- This fixed tube carries the two plain bushes in which a subsea brush shaft turns.
- Heights are measured down from its top end, where the upper bush's flange rests.
- Bushes: 46.08 mm outside, pressed in, with flanges 54 mm across and 3 mm thick. The lower flange's back face is 92.7 mm down.
- The tube hangs from a floor with a 56 mm hole, whose underside is 5 mm down.
- A shaft collar 54 mm across turns against the lower flange, from 96 to 101.2 mm down. Below it turns a brush core 68 mm across.
- Load: 500 N sideways on the shaft, 410 mm down.
- Seawater with loose scale, which must be kept off the lower thrust face.
- Needed: 20 a year.

Both bushes must share one line, so one 46 mm bore runs through the tube. It is finished in a single pass after the tube has been welded to its floor, when that weld can no longer distort it.

The tube is turned from 316 hollow bar, 60 mm outside. A spigot of 55.7 mm, 5 mm long, locates it in the floor. The side load makes 500 x 0.405 = 202 N m there: 15 MPa in the full tube and 22 MPa even if the spigot's section took it all.

The lower end is opened to 55 mm for a depth of 7.3 mm. The lower flange seats at the bottom of this recess, and the rim reaches 4.3 mm down past the thrust face with 0.5 mm of clearance, so thrown scale has no straight way in. At 100 mm long, the tube stays about 1 mm clear of the turning core at the closest. Lead-ins of 1 mm help the bushes start.

The model, in FreeCAD:

```python
"""Bearing tube. Origin at its lower end, Z up; the brief's heights run down from its top end, at Z = TUBE_L.

The constants that end in _Z are heights above the brush's lower tip.
"""

import FreeCAD as App
import Part
from FreeCAD import Vector

EDGE = 0.5  # broken edge
LEAD = 1  # lead-in
RIM_Z = 362
SKIRT_H = 87
PLATE_Z = RIM_Z + SKIRT_H
HUB_Z = PLATE_Z
FLOOR_T = 12  # at its middle, where it takes the shaft's tilting moment
FLOOR_Z = HUB_Z - FLOOR_T
FLOOR_HOLE_D = 56
BRUSH_Z = 100
RINGS = 20
RING_PITCH = 12
CORES = 2  # each is short enough to be bored and grooved from its ends
CORE_RINGS = RINGS // CORES
CORE_L = CORE_RINGS * RING_PITCH
CORE_PLAY = 0.8  # lets the PVC grow on a hot deck
SHAFT_D = 60
BUSH_SEAT_D = 46
FLANGE_D = 54  # also of the shaft's two thrust collars
FLANGE_T = 3
TUBE_SPIGOT_D = FLOOR_HOLE_D - 0.3
TUBE_SPIGOT_L = 5  # leaves the shaft's upper collar flush with the floor's top
SHROUD_D = FLANGE_D + 1  # the tube's end covers the lower thrust face against thrown scale
END_PLAY = 0.3  # of the shaft
SHOULDER_Z = BRUSH_Z + CORES * CORE_L + CORE_PLAY  # stops the brush cores
TUBE_Z = SHOULDER_Z + 1.2
SPLIT_Z = SHOULDER_Z + 5.2  # top of the shaft's lower thrust collar
LOWER_BUSH_Z = SPLIT_Z + END_PLAY
TUBE_L = FLOOR_Z + TUBE_SPIGOT_L - TUBE_Z
SHROUD_L = LOWER_BUSH_Z + FLANGE_T - TUBE_Z


def band(d, z0, z1):
    """A round length between two heights."""
    return Part.makeCylinder(d / 2, z1 - z0, Vector(0, 0, z0))


def rims(part, *places):
    """The round edges at each (diameter, height)."""
    circles = [e for e in part.Edges if isinstance(e.Curve, Part.Circle)]
    return [e for e in circles for d, z in places
            if abs(2 * e.Curve.Radius - d) < 1e-3 and abs(e.Curve.Center.z - z) < 1e-3]


tube = band(SHAFT_D, 0, TUBE_L - TUBE_SPIGOT_L)
tube = tube.fuse(band(TUBE_SPIGOT_D, TUBE_L - TUBE_SPIGOT_L, TUBE_L)).removeSplitter()
tube = tube.cut(band(BUSH_SEAT_D, 0, TUBE_L))
tube = tube.cut(band(SHROUD_D, 0, SHROUD_L)).removeSplitter()
tube = tube.makeChamfer(LEAD, rims(tube, (BUSH_SEAT_D, SHROUD_L), (BUSH_SEAT_D, TUBE_L)))
tube = tube.makeChamfer(EDGE, rims(tube, (SHAFT_D, 0), (SHROUD_D, 0), (TUBE_SPIGOT_D, TUBE_L)))

result = tube
Part.show(result)
```
